An air-driven exercise glove has soft tubes along the fingers, and this part holds a tube's plain neck, 11.6 mm across with its axis 12 mm above the cloth, down on a plastic foot that is sewn on. The foot is 7 mm long, 12.6 mm wide and 7.3 mm high; over the middle 4.2 mm of each side it is recessed 0.65 mm below a ledge at 5.8 mm, and the middle 2.3 mm is recessed 0.95 mm, up to a groove that rises at 45° behind a 0.25 mm lip. The curled tube lifts with up to 18 N and a resting hand pushes sideways with 5 N, the cloth gives 0.4 mm under a firm press, the next holder stands 15 mm along the tube's axis and can lean 12° toward this one, closer at the top, where 6.8 mm of packed folds 18 mm across must fit between, and 700,000 are needed a year.

It has to spring over the foot once and then stay, so I mould it in acetal, parted across the tube through its barbs so that it needs no slide.

Two barbs catch 0.5 mm under the ledges. Their flat ends outside the groove bear on 1.6 mm² in all, so 18 N makes 11 MPa, which acetal carries easily. Flat barbs alone would let a sideways push spread the springy legs. A 2 mm claw in the middle of each therefore reaches 0.8 mm and hooks up at 45° into the groove, so that lift pulls the legs in. The press into the cloth lets the claws pass the lip.

The arch is 2 mm thick at mid-width, and its bore flares 6° to both faces so that the tube can bend. The ring is 7 mm wide at the sole and 6 at the crown; at 7 the folds would have only 6.3 mm when leaning back. A skirt covers the foot. One side has a gap from each face, with a 2.2 mm web left between.

CAD program (CadQuery, mm):

```python
"""Band. Goes over a neck of the tube and snaps on a foot: it is pressed into the cloth until its claws hook in, and springs back."""

import math
import cadquery as cq

DRAFT, LEAD_IN, PLAY, ROOT_R = 1, 0.3, 0.15, 0.4  # of all mouldings
ROOT_D = 11.6
HEIGHT = 12  # the tube's axis above the cloth
RING_D, RING_W, WAIST_W, SKIRT_H, SKIRT_STEP = 15.6, 7, 15.3, 5.5, 0.4
CROWN_W, RING_EDGE = 6, 0.3  # a band narrows from its skirt to its crown
GAP_LOW, GAP_HIGH, GAP_WEB = 8, 16, 2.2  # a ring is open on the thumb's side; the web across the gap lets it snap on both sides
FLARE = 6  # of the bore toward both faces, so that the tube can bend
FOOT_H = 7.3
FOOT_WALL = 1.4
LEDGE_Z = 5.8
SNAP, SNAP_LAND, SNAP_RAMP = 0.5, 0.4, 1.4  # a band's two barbs catch so far under the foot's ledges
CLAW, CLAW_W, LEDGE_LIP = 0.8, 2, 0.25  # a claw in the middle of each barb reaches so far, and hooks up behind a lip of the ledge
CLAW_RISE = CLAW - LEDGE_LIP  # at 45 degrees, so that the tube's pull draws the band's legs in
FOOT_W = ROOT_D + 2 * SNAP


def lean(depth):
    """What a mould's draft takes off a face over that depth."""
    return depth * math.tan(math.radians(DRAFT))


def drafted(outline, depth, taper):
    """An outline extruded toward the front face with sharp corners, and its mirror image toward the rear face."""
    near = outline.vals()[-1]
    far = near.offset2D(-depth * math.tan(math.radians(taper)), "intersection")[0]
    far = far.moved(cq.Location(outline.plane.zDir * depth))
    return cq.Workplane(obj=cq.Solid.makeLoft([near, far], True)).mirror("XZ", union=True)


def arch(width, low):
    """A half circle about the tube's axis on straight sides, which go down to that height."""
    foot = width / 2 + lean(HEIGHT - low) / 2
    return (
        cq.Workplane("XZ")
        .moveTo(-width / 2, HEIGHT)
        .threePointArc((0, HEIGHT + width / 2), (width / 2, HEIGHT))
        .lineTo(foot, low)
        .lineTo(-foot, low)
        .close()
    )


def ring_outline(waist):
    """The band seen along the tube: round over it, with a skirt that hides the foot."""
    side = [(waist / 2, SKIRT_H + SKIRT_STEP), (waist / 2 + SKIRT_STEP, SKIRT_H), (waist / 2 + SKIRT_STEP, 0)]
    return (
        cq.Workplane("XZ")
        .moveTo(-RING_D / 2, HEIGHT)
        .threePointArc((0, HEIGHT + RING_D / 2), (RING_D / 2, HEIGHT))
        .polyline([*side, *((-x, z) for x, z in side[::-1])], includeCurrent=True)
        .close()
    )


def foot_room():
    """The room for the foot inside a skirt, with its lead-in."""
    half = FOOT_W / 2 + PLAY
    side = [(half, FOOT_H + PLAY), (half + lean(FOOT_H) / 2, 2 * LEAD_IN), (half + 2 * LEAD_IN, -2 * LEAD_IN)]
    return cq.Workplane("XZ").polyline([*((-x, z) for x, z in side), *side[::-1]]).close()


def snaps():
    """The two barbs inside the band. They lie between the foot's end walls, which key them along the tube."""
    tip, root, top = ROOT_D / 2, FOOT_W / 2 + SNAP, LEDGE_Z - PLAY
    return (
        cq.Workplane("XZ")
        .polyline([(root, top), (tip, top), (tip, top - SNAP_LAND), (root, top - SNAP_LAND - 2 * SNAP_RAMP)])
        .close()
        .extrude(RING_W / 2 - FOOT_WALL - PLAY, both=True)
        .mirror("YZ", union=True)
    )


def claws():
    """They keep a band's springy legs on the foot when the tube is pushed aside."""
    tip, lip, root, top = FOOT_W / 2 - CLAW, FOOT_W / 2 - LEDGE_LIP, FOOT_W / 2 + SNAP, LEDGE_Z - PLAY
    ramp = (root - tip) * SNAP_RAMP / SNAP
    return (
        cq.Workplane("XZ")
        .polyline([(root, top), (lip, top), (tip, top + CLAW_RISE), (tip, top - SNAP_LAND), (root, top - SNAP_LAND - ramp)])
        .close()
        .extrude(CLAW_W / 2, both=True)
        .mirror("YZ", union=True)
    )


def crown_relief():
    """What a ring's two faces lose from its sole to its crown, which gives the folds room as the tube bends back."""
    top = HEIGHT + RING_D / 2
    return (
        cq.Workplane("YZ")
        .polyline([(-RING_W / 2, 0), (-CROWN_W / 2, top), (-RING_W, top), (-RING_W, 0)])
        .close()
        .extrude(RING_D, both=True)
        .mirror("XZ", union=True)
    )


def side_gap(depth):
    """The gap in a ring's thumb side, so far in from both its faces."""
    outline = (
        cq.Workplane("XZ")
        .workplane(offset=RING_W / 2 - depth)
        .center(-RING_D / 2, (GAP_LOW + GAP_HIGH) / 2)
        .rect(RING_D - ROOT_D / 2 - 2 * ROOT_R, GAP_HIGH - GAP_LOW - 2 * ROOT_R)
        .offset2D(ROOT_R)
    )
    return drafted(outline, depth, -DRAFT)


outline, room, bore = ring_outline(WAIST_W), foot_room(), arch(ROOT_D, FOOT_H - 1)
relief, gap = crown_relief(), side_gap((RING_W - GAP_WEB) / 2)
band = (
    drafted(outline, RING_W / 2, DRAFT)
    .cut(relief)
    .edges()
    .filter(lambda edge: abs(edge.Center().y) > CROWN_W / 3 and edge.Center().z > SKIRT_H + 1 and edge.Length() > RING_W / 2)
    .chamfer(RING_EDGE)
    .cut(drafted(room, RING_W / 2, -DRAFT))
    .cut(drafted(bore, RING_W / 2, -FLARE))
    .cut(gap)
    .union(snaps())
    .union(claws())
)

result = band
```
